This is the right-hand wall of a coil winder's cabinet. The machine weighs about 40 kg and stands on four feet in a dry workshop. Places are y/z: from the cabinet's front, and above the bench, in mm.

- It closes the end of a folded shell, 2 thick, with the outline 0/17, 0/137, 350/195, 403/293, 538/293. The shell's outside bends have radii of 6, 4 and 6. A back wall, 2 thick, ends at y 538. All are welded together.
- The floor comes off downward from z 17. Its M4 screws stand 22 in from the wall's outer face, at y 20, 190, 348 and 518.
- Two feet with M5 screws stand on the same line, at y 50 and 488.
- A 92 mm fan with an 88 throat sits at 283/99, turned 9.4° to follow the deck. Its four 5.5 screws are on an 82.5 square.
- The mains switch snaps into an opening 22 wide and 28.5 high at 487/81. M12 fuse holders sit at 522/101 and 522/67.
- 150 a year are needed.

The wall has to close the shell, carry two feet and hold the fan and mains fittings. One laser-cut sheet of DC01 steel, 2 mm thick, with a single fold does all of it.

Its outline repeats the shell's outside, including the bend radii of 6, 4 and 6, so the weld can be ground flush all along the edge.

The bottom edge folds inward into a flange 36 wide. Floor and feet screw up into it, and each foot brings 40 × 9.81/4 = 98 N close to the upright wall. An M5 thread would get only 2/0.8 = 2.5 turns in the sheet, so the flange has holes of 6.4 and 5.4 for M5 and M4 clinch nuts. It runs from y 2 to 536 and so fits between the shell's front and the back wall.

The fan's screws pass through 6 mm holes and the fuse holders through 12.2. All openings are cut in the flat sheet. The wall is powder coated after the cabinet is welded.

CAD program (OpenSCAD, mm):

```openscad
// Right side.

$fn = 96;
eps = 0.01;

CLINCH_4 = 5.4;  // hole
CLINCH_5 = 6.4;
WIDTH = 480;
DEPTH = 538;
SHEET = 2;
BEND_R = 3;
SHELL_BEND_R = 4;
BOTTOM_Z = 17;
FRONT_Z = 137;
TOP_Z = 293;
SLOPE = 9.4;
CONSOLE_SLOPE = 61.5;
DECK_Y = 350;
DECK_Z = FRONT_Z + DECK_Y * tan(SLOPE);
TOP_Y = DECK_Y + (TOP_Z - DECK_Z) / tan(CONSOLE_SLOPE);
SIDE_FLANGE = 36;
FLANGE_X = 218;
FEET_Y = [50, 488];
FLOOR_SCREWS_Y = [20, 190, 348, 518];
COOLER = [283, 99];
ROCKER = [487, 81];
FUSES = [[522, 101], [522, 67]];
FUSE_THREAD = 12;
FAN_PITCH = 82.5;
FAN_HOLE = 6;
FAN_BORE = 88;
ROCKER_CUT = [28.5, 22];

FAN_SCREWS = [for (a = [-1, 1], b = [-1, 1]) [a, b] * FAN_PITCH / 2];

x = WIDTH / 2;
knee = BOTTOM_Z + SHEET + BEND_R + 1;

function arc(centre, radius, from, to, steps = 24) =
    [for (i = [0 : steps])
        let (a = from + (to - from) * i / steps)
        centre + radius * [cos(a), sin(a)]];

// Drawn in y and z, with the outer face of the wall at height 0.
module on_wall() {
    translate([x, 0, 0]) rotate([90, 0, 90]) children();
}

module bore(d, z0, z1, places = [[0, 0]]) {
    for (p = places)
        translate([p[0], p[1], z0]) cylinder(d = d, h = z1 - z0);
}

// The profile runs past the straight ends, so that only the bends are rounded.
module wall() {
    spare = 20;
    outer_r = SHELL_BEND_R + SHEET;
    intersection() {
        offset(r = -SHELL_BEND_R) offset(delta = SHELL_BEND_R)
            offset(r = outer_r) offset(delta = -outer_r)
                polygon([
                    [0, knee - spare],
                    [0, FRONT_Z],
                    [DECK_Y, DECK_Z],
                    [TOP_Y, TOP_Z],
                    [DEPTH + spare, TOP_Z],
                    [DEPTH + spare, knee - spare]
                ]);
        translate([-1, knee]) square([DEPTH + 1, TOP_Z]);
    }
}

// The section of the bent sheet, in x and z.
module flange() {
    bend = [x - SHEET - BEND_R, BOTTOM_Z + SHEET + BEND_R];
    polygon(concat(
        [[x, knee + eps]],
        arc(bend, BEND_R + SHEET, 0, -90),
        [[x - SIDE_FLANGE, BOTTOM_Z], [x - SIDE_FLANGE, BOTTOM_Z + SHEET]],
        arc(bend, BEND_R, -90, 0),
        [[x - SHEET, knee + eps]]
    ));
}

difference() {
    union() {
        on_wall() translate([0, 0, -SHEET]) linear_extrude(SHEET) wall();
        translate([0, DEPTH - SHEET, 0]) rotate([90, 0, 0])
            linear_extrude(DEPTH - 2 * SHEET) flange();
    }

    bore(CLINCH_5, BOTTOM_Z - eps, knee, [for (y = FEET_Y) [FLANGE_X, y]]);
    bore(CLINCH_4, BOTTOM_Z - eps, knee, [for (y = FLOOR_SCREWS_Y) [FLANGE_X, y]]);

    on_wall() {
        translate(COOLER) rotate(SLOPE) {
            bore(FAN_BORE, -3, 1, $fn = 192);
            bore(FAN_HOLE, -3, 1, FAN_SCREWS);
        }
        bore(FUSE_THREAD + 0.2, -3, 1, FUSES);
        translate(ROCKER) rotate(90)
            cube([ROCKER_CUT[0], ROCKER_CUT[1], 6], center = true);
    }
}
```
